Upper case of a mains-powered mini centrifuge without earth; 30,000 a year. Millimetres from the rotor axis (x right, y back) and the bench (z).

- Hanging tube tips reach z 62.6 at radius 36.
- A rubber motor cover buttons into a 50 hole, edge 2.2 thick, top at z 59.
- Four motor buffers grip 6 mm posts at (±31, ±13), ending at z 46.3. A 2.9 screw with a washer in each post holds them on.
- Lid: 3 mm pin at y 70.5, z 46.2; knuckles at x 13 to 26 each side. On the inner end of each, an O-ring of 1.5 cord, squeezed in a 1.2 gap, rubs on the housing's middle lug and brakes the lid. Its apron, radius 71.6 about y −3, dips to z 34.5 in front. Open, its back lies 3.7 above the pin and presses with 320 N, 11.5 behind it.
- Front openings: half-round bolts, radius 4.5, at x ±19.5, z 36.7; 5.4 square plunger at z 36; 31 × 6.4 button at z 19.
- Rear: rocker 19.2 × 12.9 at x 17, cord neck 7.2 square at x −18, both z 15.
- 2.9 screws: base (±45.5, ±53.5) at z 26; latch carrier (±18.2, −41) at z 41.4, pushed back by 50 N; circuit board (−28.5, ±27) and (−52.5, ±33) at z 41.2.

Mains inside and no earth call for a flame-retardant insulator, so the housing is injection moulded in ABS V0 with 2.2 mm walls.

- The deck stands at 62.5. A dish sunk to 59 gives the hanging tubes 3.6 mm.
- A trough clears the lid's apron by 0.8 mm at the side and 2 mm below. The upper front openings pass through it, and the lowest of them, the plunger's, drains it to a depth of about 0.5 mm.
- All front openings are drawn one way, so one slide forms them.
- The rear notches are open downward. The core forms them, and the cord drops in without threading.
- Screw bosses are 5.8 mm, twice the screw. Ribs tie the long base bosses to the wall.
- Four 2.2 mm ribs behind the hinge share the lid's 320 N. Each takes 80 N up to 6.4 mm from the wall on a section 18 mm high, about 4 MPa.
- Teeth 0.7 mm deep stand behind the latch carrier and take the push on the button, so its screws need not.

The part in CadQuery (millimetres):

```python
"""Housing."""

from math import atan2, cos, degrees, hypot, radians, sin, sqrt, tan
import cadquery as cq

WALL, RIB, DRAFT = 2.2, 1.2, 0.6
PLAY = 0.25  # a side, where mouldings slide
HEM = 6  # lower edge above the bench
BARREL = ((82.1, 4), (79.7, 29), (73.7, 57))  # radius, height
SCOOP_R, SCOOP_X, SCOOP_LEAN = 104, 25, 3.3
REAR_Y, REAR_LEAN = 77, 2
TAIL, TAIL_LEAN = ((63, 50), (27, 89)), 6  # facets between barrel and rear wall
ARCH_R, ARCH_Y, ARCH_Z = 265, -5, 53.3
DECK_FOOT, DECK_KNEE = (71.5, 25), (70.7, 50.5)
DECK_Z, DECK_R, DECK_REAR = 62.5, 62, 62.3
DISH_Z, DISH_R, COVER_HOLE_R = 59, 42.5, 25
APRON_EDGE = ((-68, 34.5), (-56, 44.7), (-30, 54.5))  # y, z
APRON_R, APRON_Y, TROUGH_GAP, TROUGH_PLAY = 71.6, -3, 2, 0.8
BOSS_D = 5.8
PILOT_D = 2.35
CASE_SCREWS = [(x, y) for x in (-45.5, 45.5) for y in (-53.5, 53.5)]
CASE_BOSS_Z = 26
BADGE, BADGE_Z, BADGE_DEPTH = (22, 6.5), 47.5, 0.2  # field for the model's label
ROCKER_X, CORD_X, INLET_Z = 17, -18, 15
ROCKER_CUT, CORD_CUT = (19.2, 12.9), (7.2, 7.2)  # the first takes a 21 x 15 snap-in rocker
CLIP_Y, CLIP_Z, CLIP_SLOT = 52.5, 10.8, 4.5  # the mains wires are pushed into a forked rib, just over the bottom plate
HINGE_Y = 70.5
HINGE_Z = 46.2
KNUCKLE_R = 3.2
LID_BACK = 3.7
KNUCKLE_X = (13, 26)
LUG_X = 32
LUG_CORE_X = 9.5
PIN_BORE = 3.05
RING_GAP = 1.2
STOP_RIBS, STOP_REACH = (-10.5, -3.5, 3.5, 10.5), 11.5
BOLT_X = 19.5
BOLT_Z = 36.7
BOLT_R = 4.5
BUTTON_W = 31
BUTTON_H = 6.4
BUTTON_Z = 19
NOSE = 5.4
NOSE_Z = 36
CARRIER_Z = 39.2
CARRIER_SCREWS = [(-18.2, -41), (18.2, -41)]
CARRIER_END_Y, CARRIER_TOOTH = -30, 0.7
SHEET = 1.2
BUFFERS = [(x, y) for x in (-31, 31) for y in (-13, 13)]
POST_D = 6
BUFFER_TOP = 2.3
BUFFER_FOOT = -7.2
BUFFER_TRAVEL = 1
WING_Z = DISH_Z - WALL - BUFFER_TRAVEL - BUFFER_TOP - SHEET / 2
POST_Z = WING_Z + SHEET / 2 + BUFFER_FOOT
BOARD_Z = 37.5
BOARD_SCREWS = [(x, side * y) for x, y in ((-28.5, 27), (-52.5, 33)) for side in (-1, 1)]
SHIELD_Z = BOARD_Z + 3.7
REAR = cq.Plane((0, REAR_Y, HEM), (-1, 0, 0), (0, cos(radians(REAR_LEAN)), sin(radians(REAR_LEAN))))
HINGE = (0, HINGE_Y, HINGE_Z)


def outline(*corners):
    """A polygon; a third number rounds that corner."""
    points = [c[:2] for c in corners]
    s = cq.Sketch().polygon([*points, points[0]])
    for x, y, radius in (c for c in corners if len(c) == 3):
        s = s.vertices(cq.selectors.NearestToPointSelector((x, y, 0))).fillet(radius).reset()
    return s


def both(corners):
    """The right half of an outline, completed by its mirror image."""
    return [*corners, *[(-x, *rest) for x, *rest in reversed(corners)]]


def drafted(sketch, z, height, places=((0, 0),)):
    """A sketch about the origin, extruded upwards from height z at each place and widened by the draft."""
    solids = []
    for face in sketch:
        low = face.outerWire()
        high = low.offset2D(height * tan(radians(DRAFT)), "intersection")[0].translate(cq.Vector(0, 0, height))
        solid = cq.Solid.makeLoft([low, high], True)
        solids += [solid.moved(cq.Location(cq.Vector(x, y, z))) for x, y in places]
    return cq.Workplane(obj=cq.Compound.makeCompound(solids))


def behind(offset):
    """All that lies behind the rear wall's outside, moved outwards by offset."""
    return cq.Workplane(REAR).workplane(offset=offset).rect(300, 300).extrude(60)


def skirt(inset):
    """The housing's flanks, inset from the outside."""
    start, middle, end = [(r - inset, z) for r, z in BARREL]
    low, high = start[1], end[1]
    barrel = (
        cq.Workplane("XZ")
        .moveTo(*start)
        .threePointArc(middle, end)
        .lineTo(0, high)
        .lineTo(0, low)
        .close()
        .revolve(360, (0, 0), (0, 1))
    )
    tail = cq.Workplane("XY", origin=(0, 0, low)).polyline(both(TAIL)).close()
    if inset:
        tail = tail.offset2D(-inset, "intersection")
    body = barrel.union(tail.extrude(high - low, taper=TAIL_LEAN)).cut(behind(-inset))
    radius = SCOOP_R - inset + 5 * tan(radians(SCOOP_LEAN))
    scoop = cq.Workplane(
        obj=cq.Solid.makeCone(radius, radius - 60 * tan(radians(SCOOP_LEAN)), 60, cq.Vector(SCOOP_X, 0, HEM - 5))
    )
    for turn in (0, 180):
        body = body.intersect(scoop.rotate((0, 0, 0), (0, 0, 1), turn))
    return body


def under_arch(drop):
    """All that lies under the ledge, lowered by drop."""
    radius = ARCH_R - drop
    y, z = radius * cos(radians(62)), ARCH_Z - ARCH_R + radius * sin(radians(62))
    return (
        cq.Workplane("YZ", origin=(-120, 0, 0))
        .moveTo(ARCH_Y + y, z)
        .threePointArc((ARCH_Y, ARCH_Z - drop), (ARCH_Y - y, z))
        .lineTo(ARCH_Y - y, -30)
        .lineTo(ARCH_Y + y, -30)
        .close()
        .extrude(240)
    )


def over_apron(drop):
    """All that lies over the lower edge of the lid's apron, lowered by drop."""
    start, middle, end = [(y + drop / 3, z - drop) for y, z in APRON_EDGE]
    return (
        cq.Workplane("YZ", origin=(-90, 0, 0))
        .moveTo(*start)
        .threePointArc(middle, end)
        .lineTo(end[0], 70)
        .lineTo(-90, 70)
        .lineTo(-90, start[1])
        .close()
        .extrude(180)
    )


def deck(inset):
    """The raised deck with its dish and flat back."""
    profile = outline((-10, DECK_FOOT[1]), DECK_FOOT, (*DECK_KNEE, 18), (DECK_R, DECK_Z, 14), (DISH_R + 4.5, DECK_Z, 3), (DISH_R, DISH_Z, 1), (-10, DISH_Z))
    if inset:
        profile = cq.Sketch().face(next(iter(profile)).outerWire().offset2D(-inset)[0])
    profile = profile.push([(50, 50)]).rect(100, 100, mode="i").reset()
    return (
        cq.Workplane("XZ")
        .placeSketch(profile)
        .revolve(360, (0, 0), (0, 1))
        .cut(behind(DECK_REAR - REAR_Y + 1.4 - inset))
    )


def room(inset):
    """The hollow of the housing."""
    return skirt(inset).intersect(under_arch(inset)).cut(over_apron(TROUGH_GAP + inset)).union(deck(inset))


def bolt_section(grow):
    radius, low = BOLT_R + grow, BOLT_Z - grow
    half = sqrt(radius**2 - grow**2)
    s = cq.Sketch()
    for x in (-BOLT_X, BOLT_X):
        s = s.face(
            cq.Workplane("XY")
            .moveTo(x + half, low)
            .threePointArc((x, BOLT_Z + radius), (x - half, low))
            .close()
            .val()
        )
    return s


def button_section(grow):
    x, top, low = BUTTON_W / 2 + grow, BUTTON_Z + BUTTON_H / 2 + grow, BUTTON_Z - BUTTON_H / 2 - grow
    smile = (
        cq.Workplane("XY")
        .moveTo(-x, low + 1)
        .threePointArc((0, low), (x, low + 1))
        .lineTo(x, top)
        .lineTo(-x, top)
        .close()
        .val()
    )
    return cq.Sketch().face(smile).vertices().fillet(1.5 + grow).reset()


def front_windows():
    """Openings for the bolts, the plunger and the button; the upper three pass through rim and deck."""
    return (
        drafted(bolt_section(PLAY - 0.1), 62, 45)
        .union(drafted(button_section(PLAY - 0.2), 62, 45))
        .union(drafted(cq.Sketch().rect(NOSE + 0.3, NOSE + 0.3), 62, 45, [(0, NOSE_Z)]))
        .rotate((0, 0, 0), (1, 0, 0), 90)  # from level to upright, facing the front
    )


def rear_notches():
    notches = cq.Workplane("XY")
    for x, (wide, high) in ((ROCKER_X, ROCKER_CUT), (CORD_X, CORD_CUT)):
        notches = notches.union(
            cq.Workplane(REAR)
            .center(-x, INLET_Z - HEM)
            .polyline(both([(wide / 2 + 0.2, -12), (wide / 2, high / 2)]))
            .close()
            .extrude(WALL + 1, both=True)
        )
    return notches


def lug_bore(side):
    r = PIN_BORE / 2
    corners = ((0, LUG_CORE_X), (r, LUG_CORE_X), (r, LUG_X - 0.3), (r + 0.3, LUG_X), (r + 0.3, 110), (0, 110))
    return (
        cq.Workplane("XZ", origin=HINGE)
        .polyline([(side * x, radius) for radius, x in corners])
        .close()
        .revolve(360, (0, 0), (1, 0))
    )


def make_housing():
    bosses = [(CASE_SCREWS, CASE_BOSS_Z, 41), (CARRIER_SCREWS, CARRIER_Z + WALL, 57), (BOARD_SCREWS, SHIELD_Z, 55.5)]  # places, end, hole's floor

    trough = drafted(cq.Sketch().circle(APRON_R + TROUGH_PLAY), 30, 30, [(0, APRON_Y)])
    trough = trough.intersect(over_apron(TROUGH_GAP))

    inside = cq.Workplane("XY")
    for places, z, _ in bosses:
        inside = inside.union(drafted(cq.Sketch().circle(BOSS_D / 2), z, DECK_Z - z, places))
    for x, y in CASE_SCREWS:  # ribs tie the long bosses to the wall
        tie = drafted(cq.Sketch().rect(12, 1), CASE_BOSS_Z + 2, 40, [(hypot(x, y) * 1.1, 0)])
        inside = inside.union(tie.rotate((0, 0, 0), (0, 0, 1), degrees(atan2(y, x))))
    for low, y, long in ((0, -38.5, 19), (CARRIER_TOOTH, CARRIER_END_Y + 1, 2)):  # ribs, whose teeth place the carrier against its springs and take the push on the button
        places = [(x, y) for x, _ in CARRIER_SCREWS]
        inside = inside.union(
            drafted(cq.Sketch().rect(RIB + low, long), CARRIER_Z + WALL - low, DECK_Z - CARRIER_Z, places)
        )
    clip = drafted(cq.Sketch().rect(CLIP_SLOT + 4, 1), CLIP_Z, DECK_Z, [(CORD_X, CLIP_Y)])
    clip_ends = drafted(
        cq.Sketch().rect(0.8, 4),
        CLIP_Z,
        DECK_Z,
        [(CORD_X + side * (CLIP_SLOT + 4) / 2, CLIP_Y) for side in (-1, 1)],
    )
    clip_slot = (
        cq.Workplane("XZ", origin=(CORD_X, CLIP_Y, INLET_Z))
        .placeSketch(outline(*both([(CLIP_SLOT / 2 + 0.2, CLIP_Z - INLET_Z), (CLIP_SLOT / 2, CLIP_SLOT / 2, 2)])))
        .extrude(2, both=True)
    )
    inside = inside.union(clip).union(clip_ends).cut(clip_slot)
    inside = inside.union(drafted(cq.Sketch().circle(POST_D / 2), POST_Z, DISH_Z - POST_Z, BUFFERS))
    inside = inside.intersect(room(WALL / 2))

    badge = (
        cq.Workplane("XZ", origin=(0, -60, BADGE_Z))
        .rect(*BADGE)
        .extrude(15)
        .edges("|Y")
        .fillet(2.5)
        .cut(deck(BADGE_DEPTH))
    )

    start, end = KNUCKLE_X[0] - RING_GAP, KNUCKLE_X[1] + PLAY
    lugs = (
        cq.Workplane("YZ", origin=(-LUG_X, HINGE_Y, HINGE_Z))
        .moveTo(0, KNUCKLE_R)
        .threePointArc((-KNUCKLE_R * sqrt(0.5), KNUCKLE_R * sqrt(0.5)), (-KNUCKLE_R, 0))
        .lineTo(-KNUCKLE_R - 0.1, -6.5)
        .lineTo(4.9, -6.5)
        .lineTo(4.6, KNUCKLE_R)
        .close()
        .extrude(2 * LUG_X)
        .edges(cq.selectors.NearestToPointSelector((0, HINGE_Y + 4.6, HINGE_Z + KNUCKLE_R)))
        .fillet(1)
    )
    for side in (-1, 1):
        lugs = lugs.cut(cq.Workplane("XY", origin=(side * (start + end) / 2, HINGE_Y, HINGE_Z)).box(end - start, 20, 20))
    stop = outline((4, -15), (5, -15), (STOP_REACH + 0.2, LID_BACK - 7, 4), (STOP_REACH - 0.1, LID_BACK), (STOP_REACH - 3.5, LID_BACK), (3.5, KNUCKLE_R - 0.1))
    for x in STOP_RIBS:  # the open lid lies on their tips
        lugs = lugs.union(
            cq.Workplane("YZ", origin=(x - WALL / 2, HINGE_Y, HINGE_Z)).placeSketch(stop).extrude(WALL)
        )

    body = (
        skirt(0)
        .intersect(under_arch(0))
        .cut(cq.Workplane("XY").box(400, 400, HEM, centered=(True, True, False)))
    )
    body = body.faces("<Z").edges().fillet(1)
    body = body.faces(">Z").edges().fillet(0.7)
    body = body.cut(trough).union(deck(0).cut(badge)).union(lugs).cut(room(WALL)).union(inside)
    for places, z, floor in (*bosses, (BUFFERS, POST_Z, DISH_Z - WALL)):
        pilots = [
            cq.Solid.makeCone(PILOT_D / 2, PILOT_D / 2 - (floor - z) * tan(radians(DRAFT)), floor - z, cq.Vector(x, y, z))
            for x, y in places
        ]
        body = body.cut(cq.Workplane(obj=cq.Compound.makeCompound(pilots)))
    body = body.cut(cq.Workplane("XY", origin=(0, 0, DISH_Z - 5)).circle(COVER_HOLE_R).extrude(10))
    core = (  # the middle lug is cored out from inside
        cq.Workplane("YZ", origin=(-LUG_CORE_X, HINGE_Y, HINGE_Z))
        .placeSketch(outline(*both([(2, -8), (1.75, 1.8, 1.6)])))
        .extrude(2 * LUG_CORE_X)
    )
    for tool in (core, front_windows(), rear_notches(), lug_bore(1), lug_bore(-1)):
        body = body.cut(tool)
    return body


result = make_housing()
```
